- Holds a voltage regulator's circuit board and its potting resin, and mounts them on the wall of a generator's terminal box.
- Datum: the wall face, midway between two M4 screws at (-45.5, -29.5) and (45.5, 29.5) mm.
- Board: 93 x 61 x 1.6 mm, underside 8.4 mm above the wall. It has 4.5 mm radius cut-outs round the screws and 2.7 mm holes at (±9, -27).
- Three trimmers, 7 x 6.6 mm and 4.6 mm tall, hang under the board at x = -18, 0 and 18, y = -23. They must stay dry and be turned by screwdriver through a 44 x 8 mm wall window centred at (0, -23).
- Resin is poured in liquid, to 15.5 mm above the wall.
- Room: 110 x 75 mm. Air to 60 °C, vibration to 5 g, flame-retardant.
- The shop's moulds open straight, without slides. 20,000 a year.

The tray has to be a cup for liquid resin with three dry shafts through it. I mould it in V0 ABS, which can also be heat-staked.

Adding 4.5 mm outside each screw gives 100 x 68 mm. The 16 mm rim leaves 0.5 mm above the resin, and the screw bosses reach the same height, so their 4.8 mm bores stay clean. Walls are 2 mm with 1 degree of draft inside and out, which keeps them even.

A trimmer is 9.6 mm across its corners, so each well has an 11 mm bore. It rises to the board's underside and has a rebate round its rim for sealant, about 0.7 mm wide and 0.5 mm deep. A 5 mm hole in the floor admits the screwdriver.

Two 2.5 mm studs pass through the board and are staked to 4.4 mm heads, which press it onto the wells. Six ribs, 1.2 mm thick, support its long edges. Everything draws along one axis.

CAD program (CadQuery, mm):

```python
"""Tray."""

import math
import cadquery as cq

DRAFT, CORE_DRAFT, ROOT_R = 1, 0.5, 0.5
TRAY_L, TRAY_W, TRAY_H, TRAY_R, WALL = 100, 68, 16, 4.5, 2
BOSS_D, BOSS_BORE = 8, 4.8  # clears an M4 screw
BOSS_XY = [(side * (TRAY_L / 2 - TRAY_R), side * (TRAY_W / 2 - TRAY_R)) for side in (-1, 1)]
LEDGE_T, LEDGE_REACH = 1.2, 5  # ribs under the board
LEDGE_X = {1: (-36, -12, 12, 36), -1: (-36, 36)}  # on the rear and the front wall
WELL_BORE, WELL_WALL, DRIVER_HOLE = 11, 1.5, 5  # dry wells round the trimmers
BEAD_W, BEAD_H = 0.8, 0.5  # a rebate round each well's rim holds the sealant
TRIMMER_PITCH, TRIMMER_Y = 18, -23
STUD_D = 2.5
STUD_HEAD_D = 4.4
STUD_HEAD_H = 1.3
STUD_XY = [(side * TRIMMER_PITCH / 2, TRIMMER_Y - 4) for side in (-1, 1)]
BOARD_T = 1.6
BOARD_Z = 10  # height of its top
SEAT_Z = BOARD_Z - BOARD_T
TRIMMER_XY = [(n * TRIMMER_PITCH, TRIMMER_Y) for n in (-1, 0, 1)]  # voltage, stability, under-frequency


def drafted_block(length, width, radius, depth):
    """A rounded block that hangs from the tray's rim and narrows downwards."""
    outline = cq.Sketch().rect(length, width).vertices().fillet(radius)
    rim = cq.Plane(origin=(0, 0, TRAY_H), xDir=(1, 0, 0), normal=(0, 0, -1))
    return cq.Workplane(rim).placeSketch(outline).extrude(depth, taper=DRAFT)


def drafted_pins(places, bottom, top, top_d, draft=CORE_DRAFT):
    """Round pins of diameter top_d at the top, which widen downwards by the draft."""
    height = top - bottom
    bottom_r = top_d / 2 + height * math.tan(math.radians(draft))
    pin = cq.Solid.makeCone(bottom_r, top_d / 2, height)
    return (
        cq.Workplane("XY", origin=(0, 0, bottom))
        .pushPoints(places)
        .eachpoint(lambda loc: pin.moved(loc))
    )


def tray_room():
    """The inside of the tray, without its bosses and ribs."""
    room = drafted_block(TRAY_L - 2 * WALL, TRAY_W - 2 * WALL, TRAY_R - WALL, TRAY_H - WALL)
    return room.faces("<Z").edges().fillet(ROOT_R)


def make_tray(staked=True):
    tray = drafted_block(TRAY_L, TRAY_W, TRAY_R, TRAY_H).faces("<Z").edges().fillet(0.8)
    tray = tray.cut(tray_room())

    # Mounting bosses
    tray = tray.union(drafted_pins(BOSS_XY, WALL, TRAY_H, BOSS_D))

    # Ledges and wells, which carry the board
    ledges = (
        cq.Workplane("XY", origin=(0, 0, WALL))
        .pushPoints([(x, side * (TRAY_W - WALL - LEDGE_REACH) / 2) for side, row in LEDGE_X.items() for x in row])
        .rect(LEDGE_T, LEDGE_REACH)
        .extrude(SEAT_Z - WALL, taper=CORE_DRAFT)
    )
    well_draft = (SEAT_Z - WALL) * math.tan(math.radians(CORE_DRAFT))
    wells = drafted_pins(TRIMMER_XY, WALL, SEAT_Z, WELL_BORE + 2 * WELL_WALL - 2 * well_draft)
    bores = drafted_pins(TRIMMER_XY, WALL, SEAT_Z, WELL_BORE + 2 * well_draft, -CORE_DRAFT)
    beads = (
        cq.Workplane("XY", origin=(0, 0, SEAT_Z - BEAD_H))
        .pushPoints(TRIMMER_XY)
        .circle(WELL_BORE / 2 + WELL_WALL)
        .circle(WELL_BORE / 2 + WELL_WALL - BEAD_W)
        .extrude(BEAD_H)
    )
    tray = tray.union(ledges).union(wells).cut(bores).cut(beads)

    # Studs, which lead the board in before the trimmers reach their wells
    tray = tray.union(drafted_pins(STUD_XY, WALL, BOARD_Z, STUD_D))
    top_d = STUD_HEAD_D if staked else STUD_D
    heads = (
        cq.Workplane("XY", origin=(0, 0, BOARD_Z))
        .pushPoints(STUD_XY)
        .circle(top_d / 2)
        .extrude(STUD_HEAD_H * (STUD_HEAD_D / top_d) ** 2, taper=CORE_DRAFT)
    )
    tray = tray.union(heads)
    tray = (
        tray.edges("%CIRCLE")
        .filter(lambda edge: edge.IsClosed() and abs(edge.Center().z - WALL) < 0.1)
        .fillet(ROOT_R)
    )

    # Screw bores and screwdriver holes
    for top, places, d in ((TRAY_H, BOSS_XY, BOSS_BORE), (WALL, TRIMMER_XY, DRIVER_HOLE)):
        tray = tray.cut(drafted_pins(places, 0, top, d))
    return tray


result = make_tray()
```
